The cover latch of a busway switch rocks through 7.5 degrees on this pivot, on the outside of a 1.5 mm steel wall with a 6.2 mm hole. The latch is a 3 mm plate with an 8.4 mm bore in an eye 16 mm across, and a 1.6 mm washer keeps it off the wall; its spring pushes with 11 N, 15 mm from the axis, and a hand pulling the cover loads it further. Room is short on both sides: the operating handle sweeps past 7 mm from the wall's outer face, and inside, the edge of another plate lies 4.5 mm below the axis. It works indoors, and 2,000 a year are wanted.

With the handle passing 7 mm from the wall, the pivot has to be low. A journal 8 mm in diameter and 4.8 mm long takes the washer and the latch with 0.2 mm of end play. A 1.5 mm head brings the total to 6.3 mm, which leaves 0.7 mm under the handle.

The head is 16 mm across, as wide as the latch's eye. It holds the latch flat, although spring and cover both push on it well away from the axis.

Below the journal the pin steps down to a 6 mm tail. The step seats on the wall's outer face, so riveting the tail cannot pinch the latch. The riveted end spreads to 8.5 mm, and its radius of 4.25 mm just clears the plate edge inside.

I turn it from C10C, which is ductile enough to be peened cold, and zinc plate it before fitting. At 2,000 a year, turning avoids the cost of heading dies.

The part in build123d (millimetres):

```python
"""Latch pin."""

from build123d import *

T = 1.5
PLATE = 3
PIN = 8
TAIL = 6
PEEN = (8.5, 1.5)
LEVER_Z = 3.2
LEVER_R = 8
WALL_PIVOT = [PEEN, (TAIL, T), (PIN, LEVER_Z + PLATE / 2 + 0.1)]
LATCH_PIN_STEPS = -T - PEEN[1], [*WALL_PIVOT, (2 * LEVER_R, 1.5)]
UP = (Align.CENTER, Align.CENTER, Align.MIN)


def turned(z, steps, bore=0):
    """A round piece from z upward, each step as (diameter, length)."""
    with BuildPart() as p:
        for d, length in steps:
            with Locations((0, 0, z)):
                Cylinder(d / 2, length, align=UP)
            z += length
        if bore:
            Hole(bore / 2)
    return p.part


result = turned(*LATCH_PIN_STEPS)
```
